Partition between a contactor's body and its terminal cover. Datum: body centre, y outward; z from the panel.

- The body ends at y = 49.8; the cover's rim, 95 x 92.5 mm from z = 40, lies at y = 55.5.
- Copper bars 16 x 5 mm pass at x = 0 and ±34, backs at z = 64.
- Arc gas leaves three mouths, 21 mm wide, z = 74 to 95, through fibre baffles that need backing. The outer poles' gas goes sideways, the middle one's into cover ducts 7.8 mm wide at x = ±17. None may reach a clamp or the next pole.
- The cover's three cells, 22.4 x 88 mm, have steps 0.9 mm wide and 3 deep for a weld.
- The body has catch ledges at y = 40, z = 69, edges at x = ±15.1, and, for insulation, grooves 1.8 mm wide at x = ±19.1, z = 75 to 108.3, down to y = 46.7, which run on to z = 65 as the ledges' wider notches, x = ±15.1 to ±20, and seats round the bars, 20.2 mm wide, z = 62.1 to 71.2, down to y = 46.9.
- No lifters in the mould.
- 60,000 a year.

The gas paths shape this piece. A 2.5 mm plate lies against the cover, and ribs on its body side form a separate plenum for each pole, about 3 mm deep. The outer ones open sideways by slits 29 x 1.5 mm. The middle one has two ports, 3.6 x 26 mm, into the ducts. A post and a cross rib back each baffle.

I injection mould it in PA6-GF30 V0, which welds and snaps. Wedge tongues, 3 mm high, surround each cell. They are 1.2 mm thick at the root against a 0.9 mm step, so they enter freely and then melt 0.3 mm into the wall all round.

Collars round the bars and two barriers 1.5 mm thick enter the body to y = 47 and lengthen the path between poles.

Two clips, 1.4 mm thick where the openings behind their barbs trim them, bend about 0.85 mm over 13 mm to pass the ledges: 1.5 x 1.4 x 0.85 / 13.15² = 1.0% strain, which this nylon can take once. An opening behind each barb lets a straight blade form it.

The part in FreeCAD (millimetres):

```python
"""Shroud floor: the partition between the body (housing) and the terminal cover (shroud)."""

import FreeCAD as App
import Part
from FreeCAD import Vector
from math import cos, radians, sin, tan

DRAFT, WALL, PLAY, SLIP = 0.5, 2.5, 0.3, 0.1  # PLAY and SLIP: a side, for running and for slip fits
SIDES = (1, -1)
POLE_PITCH = 34
POLES = (-POLE_PITCH, 0, POLE_PITCH)
PARTITIONS = (-POLE_PITCH / 2, POLE_PITCH / 2)
PLINTH_Z = 14
BODY = (96.4, 100.6)
BAR_Z = 64
SEAM_Z = 75
CHAMBER_W = 21.2
HOLLOW_Y = 40
HOLLOW_Z = 65
BAR_W = 16
BAR_T = 5
BAR_TOP = BAR_Z + BAR_T
ARC_PLATE = (21, 21)
ARC_Y = 27
SILL_Z = SEAM_Z - 1
SKIN = 2
SHROUD = (95, 92.5)
SHROUD_Z = 86.25
SHROUD_Y = 55.5
SHROUD_BACK, SHROUD_FRONT = SHROUD_Z - SHROUD[1] / 2, SHROUD_Z + SHROUD[1] / 2
FLOOR_KNEE, FLOOR_NOSE, SIDE_VENT_Y, SIDE_VENT_L = 116, 2, 51.3, 29
CELL, GROOVE_HOLLOW, FLOOR_RIB_H, WELD_STEP, WELD_MELT, NOSE_HOLLOW = (22.4, 88), 7.8, 3, 0.9, 0.3, (89, 11)
CLIP, CLIP_X, CLIP_Z, CLIP_TIP, BARB, BARB_Y = (1.8, 7), 15.9, 69, 37, 0.7, HOLLOW_Y - 0.15
BARRIER_X, BARRIER_T, BARRIER_RIB, BARRIER_Y, BARRIER_END, COLLAR = 19.1, 1.5, 2.4, 47, 108, (20, 8.6)
PLENUM_Z = 91.5
PLENUM_L = 32
PORT = (3.6, 26)
PORT_X = 15.4
BAFFLE_Y = ARC_Y + ARC_PLATE[1] + SLIP
DUCT_WALLS = [x + s * (GROOVE_HOLLOW + SKIN) / 2 for x in PARTITIONS for s in SIDES]


def rounded(size, radius, x, y, z):
    """The wire of a rounded rectangle, centred at a point and square to the y axis."""
    arcs = []
    for sx, sz, turn in ((1, 1, 0), (-1, 1, 90), (-1, -1, 180), (1, -1, 270)):
        cx, cz = x + sx * (size[0] / 2 - radius), z + sz * (size[1] / 2 - radius)
        angles = [radians(turn + a) for a in (0, 45, 90)]
        arcs.append([Vector(cx + radius * cos(a), y, cz + radius * sin(a)) for a in angles])
    edges = []
    for arc, following in zip(arcs, arcs[1:] + arcs[:1]):
        edges += [Part.Arc(*arc).toShape(), Part.makeLine(arc[2], following[0])]
    return Part.Wire(edges)


def pad(size, places, start, end, radius=0, draft=DRAFT):
    """Rectangles (w, h) at places (x, z), from y = start to y = end; they narrow by the draft."""
    inset = abs(end - start) * tan(radians(draft))
    tip = grown(size, -inset)
    solids = []
    for x, z in places:
        if radius:
            wires = [rounded(size, radius, x, start, z), rounded(tip, radius - inset, x, end, z)]
            solids.append(Part.makeLoft(wires, True, True))
        else:
            (w1, h1), (w2, h2) = (size, tip) if end > start else (tip, size)
            solids.append(Part.makeWedge(
                x - w1 / 2, min(start, end), z - h1 / 2, z - h2 / 2, x - w2 / 2,
                x + w1 / 2, max(start, end), z + h1 / 2, z + h2 / 2, x + w2 / 2))
    return solids


def prism(corners, way):
    """A polygon, extruded along a vector."""
    return Part.Face(Part.makePolygon(corners + corners[:1])).extrude(way)


def grown(size, by):
    return (size[0] + 2 * by, size[1] + 2 * by)


def at_poles(*levels):
    return [(x, level) for x in POLES for level in levels]


def body_at(z):
    """The body's drafted outline, width and height, at a level z."""
    return grown(BODY, -(z - PLINTH_Z) * tan(radians(DRAFT)))


def floor_hollows():
    """The room behind each barb, open through the floor, and the coring of its nose."""
    places = [(s * (CLIP_X - CLIP[0] / 2 - BARB), CLIP_Z) for s in SIDES]
    windows = pad((2.2, CLIP[1] + 0.6), places, SHROUD_Y, BARB_Y)
    nose = pad(NOSE_HOLLOW, [(0, FLOOR_KNEE + 1.5)], SHROUD_Y, SHROUD_Y - 2.2, 1)[0]
    walls = pad((WALL, NOSE_HOLLOW[1] + 2), [(x, FLOOR_KNEE + 1.5) for x in DUCT_WALLS], SHROUD_Y - WALL, SHROUD_Y)
    return windows + nose.cut(walls).Solids


under, level = SHROUD_Y - WALL, body_at(BAR_TOP)[1] / 2
seat = [(body_at(SHROUD_BACK)[1] / 2, SHROUD_BACK), (level, BAR_TOP), (level, FLOOR_KNEE)]
floor = pad(grown(SHROUD, -0.2), [(0, SHROUD_Z)], SHROUD_Y, BAFFLE_Y, 1)[0]

# Each chute has its own plenum, shut off from the clamps; a post and the cross rib back its baffle
inner, outer = BARRIER_X + BARRIER_RIB / 2, SHROUD[0] / 2 - WALL
back, front = SHROUD_BACK + WALL, PLENUM_Z - PLENUM_L / 2 - SKIN
for z, length in ((PLENUM_Z, PLENUM_L), ((back + front) / 2, front - back)):
    floor = floor.cut(pad((2 * BARRIER_X - BARRIER_RIB, length), [(0, z)], BAFFLE_Y, under, 1))
    floor = floor.cut(pad((outer - inner, length), [(s * (inner + outer) / 2, z) for s in SIDES], BAFFLE_Y, under, 1))
floor = floor.fuse(pad((8, SKIN), at_poles(SILL_Z + CHAMBER_W - SKIN), under, BAFFLE_Y)).removeSplitter()

# Its inner side lies flat on the end of the body, which is drafted up to the bars' front
nose = [(SHROUD_Y - FLOOR_NOSE, SHROUD_FRONT), (BARRIER_Y, SHROUD_FRONT), (BARRIER_Y, SHROUD_BACK)]
floor = floor.cut(prism([Vector(-SHROUD[0] / 2, y, z) for y, z in seat + nose], Vector(SHROUD[0], 0, 0)))

# The outer poles vent to the sides, the middle one through the shroud's ducts
floor = floor.cut(pad((3 * WALL, SIDE_VENT_L), [(s * outer, PLENUM_Z) for s in SIDES], BAFFLE_Y, SIDE_VENT_Y))
floor = floor.cut(pad(PORT, [(s * PORT_X, PLENUM_Z) for s in SIDES], under, SHROUD_Y, 1))

# Barriers between the poles and a collar round each bar enter the body
start = HOLLOW_Z + PLAY
barriers = [(s * BARRIER_X, (BARRIER_END + start) / 2) for s in SIDES]
floor = floor.fuse(pad((BARRIER_T, BARRIER_END - start), barriers, under, BARRIER_Y)).removeSplitter()
floor = floor.fuse(pad(COLLAR, at_poles(BAR_Z + BAR_T / 2), under, BARRIER_Y)).removeSplitter()
floor = floor.cut(pad(grown((BAR_W, BAR_T), PLAY), at_poles(BAR_Z + BAR_T / 2), BARRIER_Y, SHROUD_Y))

# Wedge tongues melt into the shroud as shear welds, all round each clamp's cell and across the ducts' ends
crest = SHROUD_Y + FLOOR_RIB_H
tongues = pad(grown(CELL, WELD_STEP + WELD_MELT), at_poles(SHROUD_Z), SHROUD_Y, crest, draft=7)
floor = floor.fuse(tongues).removeSplitter()
floor = floor.cut(pad(CELL, at_poles(SHROUD_Z), crest, SHROUD_Y))
ends = [(x, SHROUD_Z + s * (CELL[1] - SKIN - SLIP) / 2) for x in PARTITIONS for s in SIDES]
floor = floor.fuse(pad((GROOVE_HOLLOW + 2 * WELD_MELT, SKIN), ends, SHROUD_Y, crest, draft=7)).removeSplitter()

# Clips into the housing
floor = floor.fuse(pad(CLIP, [(s * CLIP_X, CLIP_Z) for s in SIDES], under, CLIP_TIP)).removeSplitter()
root = CLIP_X - CLIP[0] / 2
barb = [(root + 1, BARB_Y), (root - BARB, BARB_Y), (root - BARB, BARB_Y - 0.6), (root + 0.4, CLIP_TIP), (root + 1, CLIP_TIP)]
barb_w = CLIP[1] - 0.6
for s in SIDES:
    corners = [Vector(s * x, y, CLIP_Z - barb_w / 2) for x, y in barb]
    floor = floor.fuse(prism(corners, Vector(0, 0, barb_w))).removeSplitter()
floor = floor.cut(floor_hollows()).removeSplitter()

result = floor
Part.show(result)
```
